We need the bottom of a rolling control cabinet, 40 a year, for dry indoor use. Measure from its centre, x across and y deep.

Four 40 mm square posts stand on it at (±318.5, ±418.5). Bottom rails, 40 mm high, lie on it, with 9 mm holes at (±230, ±418.5) and (±318.5, ±150). Four casters sit below at (±311, ±411); their 75 mm square plates have 6.6 mm holes 58 mm apart both ways, and their wheels swivel 42 mm off centre. A 12 kg controller has 6.6 mm foot holes at x = −40 and 240, y = 88 and 372.

Five M4 earth screws go at (120, −345), (245, −120), (−150, 345), (−245, −322) and (−185, −200). The panels' inner faces are at x = ±348.5 and y = ±448.5.

The loaded cabinet weighs up to 250 kg and may rock on two opposite casters.

On two casters, each corner carries 250 × 9.81 / 2 = 1,230 N. The wheel can stand 10.6 + 42 mm from the post's centre, so the plate sees 65 N m. Over the 75 mm width of a caster plate, 8 mm steel is stressed to about 81 N/mm².

Strength would allow thinner plate. The threads set the 8 mm: an M8 gets one diameter of thread, and rails, casters and controller all screw straight into the plate without nuts underneath. Its 39 kg also keeps the cabinet's weight low.

The outline is 696 × 896 mm, which leaves 0.5 mm to each panel. S235 is laser cut, its 33 holes are tapped, and its edges are broken. Zinc plating protects it and keeps the earth screws in contact with metal, which paint would not.

CAD program (build123d, mm):

```python
"""Floor plate."""

from collections import namedtuple
from build123d import *

PITCH = {3: 0.5, 4: 0.7, 5: 0.8, 6: 1, 8: 1.25, 10: 1.5, 12: 1.75}
CLEARANCE = {3: 3.4, 4: 4.5, 5: 5.5, 6: 6.6, 8: 9}
COUNTERBORE = {3: 6, 4: 8, 5: 10, 6: 11, 8: 15}
SUNK_HEAD = 2.24  # ISO 10642 head, in diameters
UP = (0, 0, 1)
CENTRE = [(0, 0)]
Holes = namedtuple("Holes", "kind d at way depth through head", defaults=(True, 0))


def corners(w, h, x=0, y=0):
    return [(x + i * w / 2, y + j * h / 2) for i in (-1, 1) for j in (-1, 1)]


def level(points, z):
    return [(x, y, z) for x, y in points]


CABINET_W = 700
CABINET_D = 900
FLOOR_T = 8
PANEL_T = 1.5
PANEL_GAP = 10
FRAME_INSET = PANEL_T + PANEL_GAP
PROFILE = 40
POST_X, POST_Y = (size / 2 - FRAME_INSET - PROFILE / 2 for size in (CABINET_W, CABINET_D))
SHORT_RAIL = 2 * POST_X - PROFILE
LONG_RAIL = 2 * POST_Y - PROFILE
RAIL_BOLT = {SHORT_RAIL: 230, LONG_RAIL: 150}
RAIL_BOLTS = corners(2 * RAIL_BOLT[SHORT_RAIL], 2 * POST_Y) + corners(2 * POST_X, 2 * RAIL_BOLT[LONG_RAIL])
CASTERS = corners(622, 822)
CASTER_BOLTS = 58
CASTER_SCREWS = [p for at in CASTERS for p in corners(CASTER_BOLTS, CASTER_BOLTS, *at)]
FLOOR_EARTHS = {"front": (120, -345), "right": (245, -120), "rear": (-150, 345), "left": (-245, -322), "plate": (-185, -200)}
CONTROLLER_AT = (100, 230)
CONTROLLER_SCREWS = corners(280, 284)


def shifted(points, x, y=0):
    return [(u + x, v + y) for u, v in points]


FLOOR_HOLES = [Holes("tap", 8, level(RAIL_BOLTS, 0), UP, FLOOR_T), Holes("tap", 4, level(FLOOR_EARTHS.values(), 0), UP, FLOOR_T),
               Holes("tap", 6, level(CASTER_SCREWS + shifted(CONTROLLER_SCREWS, *CONTROLLER_AT), 0), UP, FLOOR_T)]


def prism(sketch, z0, z1, mode=Mode.ADD):
    extrude(sketch.moved(Pos(0, 0, z0)), amount=z1 - z0, dir=UP, mode=mode)


def rectangles(size, at=CENTRE, r=0):
    with BuildSketch(mode=Mode.PRIVATE) as plan:
        with Locations(*at):
            RectangleRounded(*size, r) if r else Rectangle(*size)
    return plan.sketch


def block(size, z0, z1, at=CENTRE, r=0):
    prism(rectangles(size, at, r), z0, z1)


def drill(table):
    """Cuts a table of holes. Threads are plain, at the major diameter; under a blind one the tap drill runs on three pitches."""
    standing = (Align.CENTER, Align.CENTER, Align.MIN)
    for h in table:
        with Locations(*[Plane(origin=p, z_dir=h.way) for p in h.at]):
            Cylinder((CLEARANCE[h.d] if h.kind in ("cap", "sunk") else h.d) / 2, h.depth, align=standing, mode=Mode.SUBTRACT)
            if h.kind == "tap" and not h.through:
                Cylinder((h.d - PITCH[h.d]) / 2, h.depth + 3 * PITCH[h.d], align=standing, mode=Mode.SUBTRACT)
            if h.kind == "ream" and not h.through:
                Cylinder(round(h.d - 0.2, 1) / 2, h.depth + 1, align=standing, mode=Mode.SUBTRACT)
            if h.kind == "cap":
                Cylinder(COUNTERBORE[h.d] / 2, h.head, align=standing, mode=Mode.SUBTRACT)
            if h.kind == "sunk":
                Cone(SUNK_HEAD * h.d / 2, h.d / 2, (SUNK_HEAD - 1) * h.d / 2, align=standing, mode=Mode.SUBTRACT)


with BuildPart() as plate:
    block((CABINET_W - 4, CABINET_D - 4), 0, FLOOR_T, r=3)
    drill(FLOOR_HOLES)

result = plate.part
```
